This is the belly of a 210 g ducted quadcopter, 2,000 a year: it closes the frame below and carries the video transmitter, four feet and the pull of the battery leads, two wires 2.2 mm thick that run along the midline at y = -29.6, with three camera wires, 0.7 mm thick, stacked beside them. From the rotor pattern's centre, nose at -y, it meets duct bosses for M2 screws at (±6.4, -29.9), (±37.1, -2.2), (±28.3, 3.1), (±7.3, 38.7) and (±13.9, -50.9) mm, and two camera supports, 3.8 mm wide, with M2 threads at (±8.9, -52.4) and shoulders that stop it at y = -55.2. The transmitter has M2 holes 18.0 mm out on both axes and a hot 17 mm square shield, corner forward, that hangs 0.5 mm below the plate's upper face; air outlets of 26.5 mm radius about (±35.6, ±31.4) stay open, a foot at y = ±24.2 pushes with 15 N on landing, and a knock at the nose with 84 N.

A flat piece with sixteen screw holes and a winding outline is quickest to cut by laser. I choose 1.5 mm 7075-T6, anodised, since this hard alloy springs back from bends that would leave softer sheet crooked.

Taking a foot's 15 N as a cantilever of 14.5 mm from the tail screws, the 17 mm wide strip sees 218 / 6.4 = 34 MPa, against a yield of about 500 MPa.

A rounded square vent, 27 mm across, leaves 5 mm along each side of the transmitter's shield, so it hangs in open air. Between the vent's corners and the transmitter's screw holes 1.6 mm of metal remains.

At the nose the edge forks round each camera support with 0.2 mm of play, so the shoulder backs up the screw in a hard hit. Two slots, 1.5 x 3 mm, straddle the battery leads and the camera wires and take a cable tie, which ends a pull on them here. The ears leave 1.5 mm round most duct screws and 1.2 mm at the nose.

The part in OpenSCAD (millimetres):

```openscad
// Lower plate.

$fn = 192;

ROTOR_X = 35.6;
ROTOR_Y = 31.4;
// degrees by which the boss pattern is turned on the ducts at +x
FRONT_HEADING = 154.5;
REAR_HEADING = 233;
M2_CLEAR = 2.2;
BOSS_ANGLES = [-67.5, -22.5, 22.5, 67.5];
BOSS_R = 29.2;
PLATE_T = 1.5;
EAR_R = 2;
TOP_TAIL_Y = 35.5;
VTX_R = 25.5 / sqrt(2);  // 25.5 x 25.5 board pattern, corner forward
LOWER_ARC_R = 28;
LOWER_EAR_R = 2.6;
LOWER_NOSE_Y = -48;
LOWER_VENT = 27;
LOWER_VENT_R = 9;
LOWER_WINDOW = [[4.4, -34], [7.4, -44]];
CAMERA_W = 14;
CHEEK_T = 3.8;
CHEEK_SCREW_Y = -52.4;
CHEEK_X = CAMERA_W / 2 + CHEEK_T / 2;
BROW_Y = -55.2;
NOTCH_GAP = 0.2;
PRONG_Y = -57.4;
PRONG_X = 13.1;
LEAD_D = 2.2;
SIGNAL_D = 0.7;
TIE_Y = -29.6;
TIE_T = 1;
TIE_SLOT = [1.5, 3];
TIE_X = LEAD_D + (SIGNAL_D + TIE_T) / 2;

function polar(r, angle, centre = [0, 0]) = centre + r * [cos(angle), sin(angle)];

// The same points on the other side, in the opposite order.
function flip(points) = [for (i = [len(points) - 1 : -1 : 0]) [-points[i].x, points[i].y]];

function both(points) = concat(points, flip(points));

FRONT = [ROTOR_X, -ROTOR_Y];
REAR = [ROTOR_X, ROTOR_Y];
FRONT_SIDE = polar(BOSS_R, FRONT_HEADING + BOSS_ANGLES[0], FRONT);
FRONT_INNER = polar(BOSS_R, FRONT_HEADING + BOSS_ANGLES[2], FRONT);
NOSE_BOSS = polar(BOSS_R, FRONT_HEADING + BOSS_ANGLES[3], FRONT);
TAIL_BOSS = polar(BOSS_R, REAR_HEADING + BOSS_ANGLES[0], REAR);
REAR_SIDE = polar(BOSS_R, REAR_HEADING + BOSS_ANGLES[2], REAR);
DECK_BOSSES = [FRONT_INNER, FRONT_SIDE, REAR_SIDE, TAIL_BOSS];
CHEEK_SCREW = [CHEEK_X, CHEEK_SCREW_Y];
VTX_HOLES = [for (k = [0 : 3]) polar(VTX_R, 90 * k)];

// Points of the arc through p[0], p[1] and p[2], without the last one.
function arc(p) =
    let (
        u = p[1] - p[0],
        v = p[2] - p[0],
        turn = cross(u, v),
        uu = u * u,
        vv = v * v,
        centre = p[0] + [v.y * uu - u.y * vv, u.x * vv - v.x * uu] / (2 * turn),
        a = p[0] - centre,
        b = p[2] - centre,
        start = atan2(a.y, a.x),
        ccw = (atan2(b.y, b.x) - start + 720) % 360,
        sweep = turn > 0 ? ccw : ccw - 360,
        n = max(4, ceil($fn * abs(sweep) / 360))
    )
    [for (i = [0 : n - 1]) polar(norm(a), start + sweep * i / n, centre)];

// Clockwise arc of radius r, without its last point.
function radius_arc(a, b, r) =
    let (d = b - a, sagitta = r - sqrt(r * r - d * d / 4))
    arc([a, (a + b) / 2 + sagitta * [-d.y, d.x] / norm(d), b]);

// Radius of an arc from a to b that is level at one end.
function level_r(a, b) = let (d = b - a) d * d / (2 * abs(d.y));

// Start, middle and end of the edge round a screw, anticlockwise from one angle to the other.
function ear(centre, start, end, radius = EAR_R) =
    [for (angle = [start, (start + end) / 2, end]) polar(radius, angle, centre)];

nose = ear(NOSE_BOSS, -35, 45, EAR_R + 0.3);
side = ear(FRONT_SIDE, -95, 65, LOWER_EAR_R);
rear = ear(REAR_SIDE, 40, 100, LOWER_EAR_R);
tail = ear(TAIL_BOSS, -15, 150, LOWER_EAR_R);

// From the middle round the fork that keys the shoulder (brow) of a camera support (cheek), to the nose boss.
function nose_edge(inner_y) =
    let (
        outer = CAMERA_W / 2 + CHEEK_T + NOTCH_GAP,
        inner = CAMERA_W / 2,
        middle = [0, inner_y],
        bend = [inner - 3, inner_y - 0.6],
        prong = [[outer, PRONG_Y + 1], [(outer + PRONG_X) / 2, PRONG_Y], [PRONG_X, PRONG_Y + 1]]
    )
    concat(
        radius_arc(middle, bend, level_r(middle, bend)),
        radius_arc(bend, [inner, CHEEK_SCREW_Y], 3.6),
        [[inner, CHEEK_SCREW_Y], [inner, BROW_Y + NOTCH_GAP], [outer, BROW_Y + NOTCH_GAP]],
        arc(prong),
        radius_arc(prong[2], nose[0], 7),
        arc(nose)
    );

LOWER_HOLES = concat(both(concat(DECK_BOSSES, [NOSE_BOSS, CHEEK_SCREW])), VTX_HOLES);

module outline() {
    bend = polar(LOWER_ARC_R, 135, FRONT);
    tail_middle = [0, TOP_TAIL_Y + 2];
    edge = concat(
        nose_edge(LOWER_NOSE_Y),
        arc([nose[2], polar(BOSS_R - LOWER_EAR_R, 177, FRONT), bend]),
        radius_arc(bend, side[0], LOWER_ARC_R),
        arc(side),
        radius_arc(side[2], rear[0], 30),
        arc(rear),
        arc([rear[2], polar(LOWER_ARC_R, 210, REAR), tail[0]]),
        arc(tail),
        radius_arc(tail[2], tail_middle, level_r(tail[2], tail_middle))
    );
    // the first point lies on the mirror line
    other_side = flip([for (i = [1 : len(edge) - 1]) edge[i]]);
    polygon(concat(edge, [tail_middle], other_side));
}

module rounded_rectangle(size, r) {
    offset(r = r)
        square([size.x - 2 * r, size.y - 2 * r], center = true);
}

linear_extrude(PLATE_T)
    difference() {
        outline();

        // the transmitter's shield hangs in it, in the open air
        rotate(45)
            rounded_rectangle([LOWER_VENT, LOWER_VENT], LOWER_VENT_R);

        // window
        offset(r = 2)
            offset(delta = -2)
                polygon(both(LOWER_WINDOW));

        for (p = both([[TIE_X, TIE_Y]]))
            translate(p)
                rounded_rectangle(TIE_SLOT, 0.2);

        for (p = LOWER_HOLES)
            translate(p)
                circle(d = M2_CLEAR);
    }
```
